Sixty thousand a year of this part insulate the coils of a three-phase choke from its earthed core, at 240 V with a 2.5 kV test. Take the coil's centre as datum, z along the leg. The leg is 16 x 23, and on the outer legs a strap 0.6 x 22 lies against one 23 mm side. The yokes are 46.05 apart and their front faces lie 11.5 ahead of the datum. Neighbouring coils are centred 37.3 away. The coil is 43.2 high, in 1.25 mm wire, and both its ends leave at the top front. A terminal block covers the space above z = 25.8 from 15.7 forwards; behind that, up to z = 26.9 is free. The coil may reach about 110 °C.

Glass-filled PBT, V0, stands the heat and moulds in thin walls. The mould halves form the bore and the outer faces of the flanges, and two side slides form the winding space.

The bore is 17.0 x 23.4, which is leg and strap plus 0.4, so one bobbin serves all three legs. The wall is 1.3, and about 0.95 where drafts meet near the corners. The flanges are 37 wide, leaving 0.3 to the next coil, and 43.4 apart inside. Height over the flanges is 45.8, and 52.0 overall, from the lower ribs to the top of the dam.

Two slots 3 wide in the top flange let the wire ends out. They end close to the yoke, so a dam 3.6 high stands between: up, over and across makes about 5 of creepage. Ribs 2.6 high stiffen the flanges and flank the yokes, and stay under the terminal block.

The part in FreeCAD (millimetres):

```python
"""Bobbin."""

from math import radians, tan
import FreeCAD as App
import Part
from FreeCAD import Vector

FINE_DRAFT = 0.6
PLAY = 0.1
CORNER = 0.5
STACK = 23
LEG_W = 16
STRAP_T = 0.6
BORE_X, BORE_Y, TUBE_T = LEG_W + STRAP_T + 4 * PLAY, STACK + 4 * PLAY, 1.3
TUBE_R = CORNER + TUBE_T
BOBBIN_H, FLANGE_X, FLANGE_Y, FLANGE_T = 45.8, 37, 38.5, 1.2
RIB_X, RIB_W, RIB_H, RIB_SLOPE = 10.5, 4.2, 2.6, 30
LEAD_X = 4
LEAD_SLOT = 3
DAM_T = 0.9
DAM_H = 3.6
TUBE_X, TUBE_Y = BORE_X + 2 * TUBE_T, BORE_Y + 2 * TUBE_T

slope, top = tan(radians(FINE_DRAFT)), BOBBIN_H / 2
x, y, lip = TUBE_X / 2 - slope * TUBE_Y / 2, TUBE_Y / 2, top - FLANGE_T + slope * FLANGE_Y / 2
rib_l = (FLANGE_Y - BORE_Y) / 2 - 2 * PLAY


def tapered_block(cx, cy, width, length, height, taper):
    """Block on top of the flange, centred on cx, cy, narrowing upwards."""
    wires = []
    for rise in (0, height):
        inset = rise * tan(radians(taper))
        dx, dy, z = width / 2 - inset, length / 2 - inset, top + rise
        wires.append(Part.makePolygon([
            Vector(cx - dx, cy - dy, z),
            Vector(cx + dx, cy - dy, z),
            Vector(cx + dx, cy + dy, z),
            Vector(cx - dx, cy + dy, z),
            Vector(cx - dx, cy - dy, z),
        ]))
    return Part.makeLoft(wires, True, True)


def bore_outline(z):
    """Rounded outline of the bore at height z."""
    dx, dy = BORE_X / 2 - CORNER, BORE_Y / 2 - CORNER
    arcs = [
        Part.makeCircle(CORNER + slope * z, Vector(cx, cy, z), Vector(0, 0, 1), start, start + 90)
        for cx, cy, start in ((dx, dy, 0), (-dx, dy, 90), (-dx, -dy, 180), (dx, -dy, 270))
    ]
    edges = []
    for arc, following in zip(arcs, arcs[1:] + arcs[:1]):
        edges += [arc, Part.makeLine(arc.Vertexes[-1].Point, following.Vertexes[0].Point)]
    return Part.Wire(edges)


points = [(TUBE_X / 2, 0), (x, y), (-x, y), (-TUBE_X / 2, 0), (-x, -y), (x, -y), (TUBE_X / 2, 0)]
tube = Part.Face(Part.makePolygon([Vector(px, py, 0) for px, py in points])).extrude(Vector(0, 0, top))
corners = [e for e in tube.Edges if e.BoundBox.ZLength > 1 and abs(e.CenterOfMass.y) > 1]
tube = tube.makeFillet(TUBE_R, corners)

points = [
    (0, top - FLANGE_T),
    (FLANGE_Y / 2, lip),
    (FLANGE_Y / 2, top),
    (-FLANGE_Y / 2, top),
    (-FLANGE_Y / 2, lip),
    (0, top - FLANGE_T),
]
flange = Part.Face(Part.makePolygon([Vector(-FLANGE_X / 2, py, pz) for py, pz in points]))
flange = flange.extrude(Vector(FLANGE_X, 0, 0))

# ribs stiffen the flange and flank the yoke
rib_y = (FLANGE_Y - rib_l) / 2 - PLAY
ribs = [
    tapered_block(cx, cy, RIB_W, rib_l, RIB_H, RIB_SLOPE)
    for cx in (-RIB_X, RIB_X)
    for cy in (-rib_y, rib_y)
]

bore = Part.makeLoft([bore_outline(0), bore_outline(top)], True, True)
half = tube.multiFuse([flange] + ribs).removeSplitter().cut(bore)
bobbin = half.fuse(half.mirror(Vector(0, 0, 0), Vector(0, 0, 1))).removeSplitter()

# slots for start and finish
r = LEAD_SLOT / 2
slot_y = -TUBE_Y / 2 - PLAY - r
outside = -FLANGE_Y / 2 - 1
for cx in (-LEAD_X, LEAD_X):
    end = Part.Arc(Vector(cx + r, slot_y, top), Vector(cx, slot_y + r, top), Vector(cx - r, slot_y, top))
    sides = Part.makePolygon([
        Vector(cx - r, slot_y, top),
        Vector(cx - r, outside, top),
        Vector(cx + r, outside, top),
        Vector(cx + r, slot_y, top),
    ])
    slot = Part.Face(Part.Wire([end.toShape()] + sides.Edges))
    bobbin = bobbin.cut(slot.extrude(Vector(0, 0, -FLANGE_T)))

# a dam gives 5 mm of creepage from slots to yoke
dam = tapered_block(0, (DAM_T - TUBE_Y) / 2, 2 * RIB_X, DAM_T, DAM_H, FINE_DRAFT)

result = bobbin.fuse(dam).removeSplitter()
Part.show(result)
```
